The roof of a quadcopter's electronics bay is also the seat of its battery. Datum: aircraft centre, y aft.

It rests on eight posts with M3 threads, at (±19.7, ±46.2), (±19, -122) and (±27, 115). The battery, 55 wide, 148 long and 760 g, lies on a 2 mm rubber pad, centred at y = -6. Nothing may press into it. Two 20 mm straps go round roof and battery at y = -16 and 30.

An antenna mast stands at the front, with a foot of 26 x 15 mm and M3 screws at (±9, -122). The same screws hold a camera shelf underneath. The antenna's lead comes through at (-7, -108) with its plug on, 10.5 mm across the corners. A 9 W radio below, at y = 90, gives off warm air.

In the hardest climb everything weighs 2.5 times as much. Side walls below follow this part's edge; electronics there need 56 mm of width around y = 90. Keep it light. Yearly number: 200.

In a hard climb the battery presses with 0.76 x 9.81 x 2.5 = 19 N. About 12 N of that falls on the 92 mm between the middle posts. A 2.5 mm phenolic sheet, 55 mm wide, sags about 0.2 mm there if its modulus is 8 GPa. Aluminium would nearly double the mass for stiffness I don't need, so I rout the plate from laminate in one set-up.

The waist is 55 mm wide, the same as the battery, so the straps run straight up both sides. Behind it the plate widens to 70 mm over the radio.

All eight post screws are countersunk, 6.8 mm across, so no head stands up into the pack. The mast's two holes are plain, since those screws pass on into the shelf. An 11 mm hole takes the antenna plug and then a grommet. Three slots of 32 x 6 mm let the radio's warm air out, and the ribs between them can hold a cable strap.

The part in build123d (millimetres):

```python
"""Top plate. Roof of the housing and seat of the battery."""

import math
from build123d import *

MOTOR_X, MOTOR_Y, ARM_ANGLE = 175, 155, 35
ARM_LENGTH = MOTOR_X / math.cos(math.radians(ARM_ANGLE))
CORNERS = {"front left": (1, -1), "front right": (-1, -1), "rear right": (-1, 1), "rear left": (1, 1)}
TOP_T = 2.5
M3_CLEAR = 3.4
M3_SINK = 6.8
INNER_BOLT = (24 - ARM_LENGTH, 0)
NOSE_HALF = 14
FACE_Y = -134
SHOULDER_Y = -128
FOOT_HALF, WAIST_HALF, FLARE_Y, TAIL_Y, BODY_R = 35, 27.5, (43, 69), 123, 4
END_STANDOFFS = [(side * x, y) for x, y in ((19, -122), (27, 115)) for side in (1, -1)]
ROOF_HOLE = 11
GNSS_LEAD_AT = (-7, -108)
ROOF_VENT = (32, 6)
ROOF_VENT_PITCH = 12
LINK_Y = 90
MAST_BOLTS = [(9, -122), (-9, -122)]


def outline(points, r, z=0):
    """A face through (x, y) or (x, y, radius) with rounded corners."""
    if sum(a[0] * b[1] - a[1] * b[0] for a, b in zip(points, [*points[1:], points[0]])) < 0:
        points = points[::-1]
    corners, arcs = [Vector(p[0], p[1]) for p in points], []
    for k, corner in enumerate(corners):
        before, after = (corner - corners[k - 1]).normalized(), (corners[(k + 1) % len(corners)] - corner).normalized()
        back = (points[k][2] if len(points[k]) > 2 else r) * math.tan(math.radians(before.get_angle(after)) / 2)
        arcs.append((corner - before * back, corner + after * back, before))
    with BuildSketch(Plane.XY.offset(z)) as sketch:
        with BuildLine():
            for (begin, end, tangent), following in zip(arcs, arcs[1:] + arcs[:1]):
                TangentArc(begin, end, tangent=tangent)
                Line(end, following[0])
        make_face()
    return sketch.sketch.face()


def both_sides(half):
    return [*half, *((-p[0], *p[1:]) for p in reversed(half))]


def on_arm(corner, along, across=0):
    """The place in plan of a point of the arm at that corner."""
    c, s = math.cos(math.radians(ARM_ANGLE)), math.sin(math.radians(ARM_ANGLE))
    return corner[0] * (MOTOR_X + along * c - across * s), corner[1] * (MOTOR_Y + along * s + across * c)


INNER_BOLTS_XY = [on_arm(c, *INNER_BOLT) for c in CORNERS.values()]
STANDOFFS = INNER_BOLTS_XY + END_STANDOFFS

half = [(NOSE_HALF, FACE_Y, 2), (WAIST_HALF, SHOULDER_Y), (WAIST_HALF, FLARE_Y[0], 10), (FOOT_HALF, FLARE_Y[1], 10), (FOOT_HALF, TAIL_Y)]
with BuildPart() as plate:
    extrude(outline(both_sides(half), BODY_R), TOP_T)
    with Locations(*((x, y, TOP_T) for x, y in STANDOFFS)):  # flush, so that no head can press into the battery
        CounterSinkHole(M3_CLEAR / 2, M3_SINK / 2, counter_sink_angle=90)
    with Locations(*MAST_BOLTS):
        Hole(M3_CLEAR / 2)
    with Locations(GNSS_LEAD_AT):
        Hole(ROOF_HOLE / 2)
    with BuildSketch():  # warm air leaves over the radio
        with Locations((0, LINK_Y)), GridLocations(ROOF_VENT_PITCH, 0, 3, 1):
            SlotOverall(*ROOF_VENT, rotation=90)
    extrude(amount=TOP_T, mode=Mode.SUBTRACT)

result = plate.part
```
